- Turns the metering gate of a granule spreader from a servo.
- The gate is stainless sheet 1.5 mm thick, with teeth of module 2 on a 71-tooth circle, thinned by 0.15 mm at the pitch circle. Its axis lies 96 mm from the servo's.
- The gate turns 90°; the servo has 270° of travel.
- Datum: the gate's upper face. The servo's 25-tooth output, 5.9 mm across, comes from above and ends 2.6 mm below that face. It has an M3 thread in its end.
- Allow 2.5 N m at the gate for normal moves. The servo stalls at 3.2 N m on its own shaft.
- Fertiliser dust gets in, and nobody will grease it.
- 20,000 a year.

Distance and module fix the teeth: 2 x 96 / 2 - 71 = 25. The servo then turns 90 x 71 / 25 = 256°, inside its 270°.

Running dry against stainless sheet in dust suggests acetal, and a moulding gives the teeth directly. They have 0.3 mm of backlash, so that fine dust doesn't bind them.

The normal 2.5 N m is 0.88 N m at the pinion, or 35 N on a tooth. With the load at the tip, 33 N of that bends the tooth. A root with sharp corners would be 3.36 mm thick, 4.2 mm below the load. Counting only the 1.5 mm that the gate touches, it would see about 6 x 33 x 4.2 / (1.5 x 3.36²) = 49 MPa, and acetal is sensitive to notches. So the corners are rounded by 0.6 mm, which also brings the stress down to about 6 x 33 x 4.0 / (1.5 x 3.57²) = 41 MPa. The gate's tips come no nearer to the pinion's axis than 96 - 73 = 23 mm, where the rounding ends, so they clear it. At stall the force is 128 N and the whole width has to help, so I make the pinion 4.5 mm thick. Stall remains a case to test.

The output enters a 2.6 mm deep socket, and an M3 screw from below holds the pinion on. A plain 5.9 mm bore would slip, so the socket has 25 teeth, 0.25 mm deep, for the servo's spline. The brief gives only the spline's diameter and number of teeth, and I draw the form that is usual at this size: compare it with the servo's own before the mould is cut. At stall the teeth carry 3.2 / 0.00283 = 1131 N at half their depth, where they fill half of a 46 mm² wall. That is about 49 MPa in shear, so the stall test has to cover them too. A ring-shaped recess in the underside leaves a 2.5 mm web, so that the middle doesn't sink. The rim behind the teeth stays 4.5 mm thick and 6.5 mm wide, and can still sink and pull the teeth out of round: measure that on the first mouldings.

CAD program (build123d, mm):

```python
"""Gate pinion, about the servo's axis, with z up. The gate's upper face lies at z = -29.3."""

import math
from build123d import *

CUT = Mode.SUBTRACT
CLEAR = {2.5: 2.9, 3: 3.4, 4: 4.5, 5: 5.5, 6: 6.6}  # ISO 273 medium


def polar(radius, degrees, z=0):
    return Vector(radius, 0, z).rotate(Axis.Z, degrees)


DECK_Z = -29
MODULE_M = 2
PINION_TEETH = 25
SERVO_Z = -19


def level(z):
    return Plane.XY.offset(z)


def outline(points, radius=0):
    """A polygon; a point's third number is its own corner radius."""
    clockwise = sum(a[0] * b[1] - a[1] * b[0] for a, b in zip(points, [*points[1:], points[0]])) < 0
    with BuildSketch() as sketch:
        Polygon(*[p[:2] for p in (points[::-1] if clockwise else points)], align=None)
        for p in points:
            if r := p[2] if len(p) > 2 else radius:
                fillet(sketch.vertices().sort_by_distance((*p[:2], 0))[0], r)
    return sketch.sketch


def turned(profile, at=(0, 0, 0), mode=Mode.ADD):
    """Revolves (radius, z) points about an upright axis."""
    add(Pos(at) * Solid.revolve(Plane.XZ * outline(profile).face(), 360, Axis.Z), mode=mode)


def tooth_outline(module, teeth, first, count, backlash=0.3):
    """Points of involute teeth of 20 degrees; the first tooth points to the angle `first`."""
    pitch_r = module * teeth / 2
    base = pitch_r * math.cos(math.radians(20))

    def involute(r):
        angle = math.acos(min(base / r, 1))
        return math.tan(angle) - angle

    radii = [pitch_r + module * k for k in (-1.25, -0.6, 0, 0.5, 1)]
    flank = [(r, math.degrees((math.pi * module - backlash) / (4 * pitch_r) + involute(pitch_r) - involute(r))) for r in radii]
    tooth = [(r, -a) for r, a in flank] + flank[::-1]
    return [tuple(polar(r, first + 360 * k / teeth + a))[:2] for k in range(count) for r, a in tooth]


PINION_Z, PINION_T, SPLINE_D, SPLINE_END = DECK_Z - 0.3, 4.5, 5.9, SERVO_Z - 12.9
ROOT_R = 0.6  # in the corners between the teeth
SPLINE_TEETH, SPLINE_DEPTH = 25, 0.25
SPLINE_GROOVE = [(SPLINE_D / 2 - SPLINE_DEPTH, -6.3), (SPLINE_D / 2, -1), (SPLINE_D / 2, 1), (SPLINE_D / 2 - SPLINE_DEPTH, 6.3)]  # radius and angle

with BuildPart() as pinion:
    with BuildSketch(level(PINION_Z)) as teeth:
        Polygon(*tooth_outline(MODULE_M, PINION_TEETH, 180 / PINION_TEETH, PINION_TEETH), align=None)
        fillet(teeth.vertices().filter_by(lambda v: math.hypot(v.X, v.Y) < MODULE_M * (PINION_TEETH / 2 - 1)), ROOT_R)
        Circle(CLEAR[3] / 2, mode=CUT)
    extrude(amount=-PINION_T)
    with BuildSketch(level(PINION_Z)):  # socket for the servo's spline
        Polygon(*[tuple(polar(r, 360 * k / SPLINE_TEETH + a))[:2] for k in range(SPLINE_TEETH) for r, a in SPLINE_GROOVE], align=None)
    extrude(amount=SPLINE_END - PINION_Z, mode=CUT)
    turned([(6, PINION_Z - PINION_T), (16, PINION_Z - PINION_T), (15.8, PINION_Z - 2.5), (6.2, PINION_Z - 2.5)], mode=CUT)

result = pinion.part
```
